This nut raises the top stage of a robot's lifting column. It turns at 360 rpm on a screw that doesn't turn, a few times an hour, and nobody will ever grease it.

- Screw: anodised aluminium, Tr10 x 2, right-hand.
- It is driven by a carrier below: flat top 32 mm across, 11 mm bore, three M3 threads 6.5 mm deep on a 24 mm circle.
- A fixed hood surrounds it: 36.4 mm inside up to 11 mm above the carrier, only 21 mm higher up.
- At the bottom of travel, an 18 mm collar on the screw comes to rest on the nut's upper end, 20 mm above the carrier.
- Load: downward, unless something blocks the way down; 27 N in normal running, up to 225 N when the lift stalls.

Yearly need: 100.

Running dry on anodised aluminium points to acetal, turned from bar and tapped with a trapezoidal tap.

The thread uses the full 20 mm of height, ten turns. With about 28 mm² of flank a turn, 225 N presses with 0.8 MPa. In normal running it is 0.1 MPa at 0.17 m/s, which is mild for dry acetal.

The flange is at the bottom, 32 mm across and 5 mm thick. The load then pushes it straight onto the carrier, and the three M3 screws carry only torque, unless a blocked descent pulls on them. Ten-millimetre screws reach 5 mm into the carrier's threads, and their heads end 8 mm up, under the hood's narrow part.

Above the flange the body is 16 mm across. That clears the hood's 21 mm neck by 2.5 mm a side and leaves just over 1 mm to the screw heads.

The part in build123d (millimetres):

```python
"""Upper lift nut."""

import math
from build123d import *

CLEAR = {1.7: 2, 2: 2.4, 3: 3.4, 4: 4.5, 5: 5.5, 6: 6.6}  # clearance holes
LEAD_IN = 0.5
SPINDLE_D = 10
CARRIER_D = 32
CARRIER_PCD = 24
UPPER_NUT = (16, 20, 5)  # body, height, flange


def polar(r, angle):
    return r * math.cos(math.radians(angle)), r * math.sin(math.radians(angle))


CARRIER_SCREWS = [polar(CARRIER_PCD / 2, a) for a in (60, 180, 300)]


def half_section(*points):
    """Half of a round piece about z, from (diameter, z) points."""
    with BuildSketch(Plane.XZ) as s:
        Polygon(*[(d / 2, z) for d, z in points], align=None)
    return s.sketch


UPPER_NUT_OUTSIDE = [(UPPER_NUT[0] - 2 * LEAD_IN, UPPER_NUT[1]), (UPPER_NUT[0], UPPER_NUT[1] - LEAD_IN), (UPPER_NUT[0], UPPER_NUT[2]), (CARRIER_D, UPPER_NUT[2]), (CARRIER_D, 0)]

with BuildPart() as p:
    revolve(half_section(*UPPER_NUT_OUTSIDE, (SPINDLE_D, 0), (SPINDLE_D, UPPER_NUT[1])), Axis.Z)
    with Locations(*CARRIER_SCREWS):
        Hole(CLEAR[3] / 2)

result = p.part
```
